Close the underside of a greased gear case on a low floor skate. Swarf must stay out, most of the grease must stay in, and floor joints may knock it.

Heights are from the floor, lengths from the skate's middle, widths from its centreline.

- The case lies between two walls, from 132 to 201 over their outer faces.
- The walls' lower edges run at height 12 out to ±130, then rise straight to 42 at ±215.
- The outer wall, from 195 to 201, has two arches open at the bottom, from ±66 to ±170. In each turns a roller's neck, 92 across, with its axis at ±114 and height 67.5. The roller's face, 119 across, stands at 203, and its tread, 135 across, starts at 205.
- Gear tips come down to 13.75.
- End plates, lower edges at 42, stand from ±230 to ±240. They have M5 threads at ±235, at widths 148 and 168.
- Nothing lower than 8 mm above the floor.
- It must come off from below for repairs.
- 600 a year, no press tool.

Between the gear tips and the 8 mm limit there are less than 6 mm, so the guard has to be thin sheet that follows the walls. I use 2 mm S355, which resists dents better than soft sheet of the same thickness.

Its upper face lies at 11.5: 0.5 mm under the walls' flat edges and 2.25 mm under the gear tips. The underside is 9.5 mm above the floor. The small gap along the walls suits grease; it would not hold oil.

A flat guard alone would not close the outer wall's two arches. The roller's face covers the middle of each, 2 mm off, but beside it the lower corners would be left, about 21 mm high. Only the tread's end stands before their upper part, 4 mm off, and below it up to 8.5 mm would be quite open, so swarf would get in and grease would get out. So a 2 mm plate is welded upright on the guard in each arch, at widths 197 to 199: 103 mm long, which leaves 0.5 mm at each end, up to height 50, and cut out to a radius of 47 mm about the roller's axis, which leaves 1 mm round the neck. The cut-out is open at the top, so the guard still comes off straight down.

Four shallow bends of about 20° take the ends up to the end plates at 42. A laser and a press brake make it, with a 2 mm inside radius. The two arch plates are cut from the same sheet and welded on after bending, by stitches on their outer sides. These stop short of the plates' ends, because the wall's edge lies close above the guard there. It is 69 mm wide, covering both walls' edges, and runs 3 mm past the end plates. Four 5.5 mm holes take M5 screws from below. The part is painted black.

The model, in build123d:

```python
"""Gear guard."""

from build123d import *

ENDS = (-1, 1)  # front, rear
HALF_L = 240
PLATE = 10
END_BOTTOM = 42
INNER_X = 132  # inner face of the inner walls
INNER_BOTTOM, INNER_RAMP = 12, (130, 215)  # their lower edge rises between these distances from the middle
GEAR_WALL_X = 195
GEAR_WALL_T = 6
GUARD_GAP = 0.5
GUARD_LAP = 3
GUARD_SCREW_X = (148, 168)
COVER_SCREW_Y = HALF_L - PLATE / 2
SHEET, BEND_R = 2, 2
AXLE_Y, AXLE_Z, GEAR_NECK_D = 114, 67.5, 92  # the rollers' axes and necks
ARCH, ARCH_PLAY, NECK_GAP = (66, 170), 0.5, 1  # the outer wall's arches, and the room round the plates in them
ARCH_PLATE_X, ARCH_PLATE_TOP = 197, 50
CLEAR = {3: 3.4, 4: 4.5, 5: 5.5, 6: 6.6, 8: 9, 10: 11}
BOTTOM = (Align.CENTER, Align.CENTER, Align.MIN)
CUT = Mode.SUBTRACT


def outline(corners, plane=Plane.XY):
    """A sketch through corners (x, y), or (x, y, radius) where it is rounded."""
    with BuildSketch(plane) as sketch:
        Polygon(*[c[:2] for c in corners], align=None)
        for x, y, radius in (c for c in corners if len(c) == 3):
            fillet(sketch.vertices().sort_by_distance((x, y, 0))[0], radius)
    return sketch.sketch


def mirrored(half):
    """The corners of a symmetric outline, from those of its +x half."""
    return [*half, *[(-c[0], *c[1:]) for c in reversed(half) if c[0]]]


def beside(points, distance):
    """The line that runs at a distance to the left of the line through points."""
    ways = [(Vector(b) - Vector(a)).normalized() for a, b in zip(points, points[1:])]
    left = [Vector(-w.Y, w.X) for w in (ways[0], *ways, ways[-1])]
    moved = [Vector(p) + (a + b) * (distance / (1 + a.dot(b))) for p, a, b in zip(points, left, left[1:])]
    return [(p.X, p.Y) for p in moved]


def bent(points, thick=SHEET):
    """The corners of a bent strip whose right-hand face runs through points."""
    right, left = list(points), beside(points, thick)
    for k, (a, b, c) in enumerate(zip(points, points[1:], points[2:]), 1):
        turns_left = (Vector(b) - Vector(a)).cross(Vector(c) - Vector(b)).Z > 0
        right[k] = (*right[k], BEND_R + thick * turns_left)
        left[k] = (*left[k], BEND_R + thick * (not turns_left))
    return right + left[::-1]


def prism(corners, depth, plane=Plane.XY, mode=Mode.ADD):
    extrude(outline(corners, plane), depth, dir=plane.z_dir, mode=mode)


def drill(seats, d, depth):
    """Holes that run down from each seat, square to it."""
    with Locations(*[seat * Pos(0, 0, -depth) for seat in seats]):
        Cylinder(d / 2, depth, align=BOTTOM, mode=CUT)


GUARD_HOLES = [(x, end * COVER_SCREW_Y) for x in GUARD_SCREW_X for end in ENDS]

half = [(HALF_L + GUARD_LAP, END_BOTTOM), (INNER_RAMP[1], END_BOTTOM), (INNER_RAMP[0], INNER_BOTTOM - GUARD_GAP)]
near, far = ARCH[0] + ARCH_PLAY, ARCH[1] - ARCH_PLAY
foot = INNER_BOTTOM - GUARD_GAP - SHEET / 2  # the arch plates stand on the sheet, but are drawn sunk in it to make one solid
rise = (far - INNER_RAMP[0]) * (END_BOTTOM - INNER_BOTTOM + GUARD_GAP) / (INNER_RAMP[1] - INNER_RAMP[0])
arch_plate = [(near, foot), (INNER_RAMP[0], foot), (far, foot + rise), (far, ARCH_PLATE_TOP), (near, ARCH_PLATE_TOP)]
with BuildPart() as guard:
    prism(bent(mirrored(half)), GEAR_WALL_X + GEAR_WALL_T - INNER_X, Plane.YZ.offset(INNER_X))
    for end in ENDS:  # welded upright in the outer wall's arches, and open at the top for the rollers' necks
        prism([(end * y, z) for y, z in arch_plate], SHEET, Plane.YZ.offset(ARCH_PLATE_X))
    drill([Location(Plane.YZ.offset(ARCH_PLATE_X + SHEET)) * Pos(end * AXLE_Y, AXLE_Z, 0) for end in ENDS], GEAR_NECK_D + 2 * NECK_GAP, SHEET)
    drill([Pos(x, y, END_BOTTOM) for x, y in GUARD_HOLES], CLEAR[5], SHEET)

result = guard.part
```
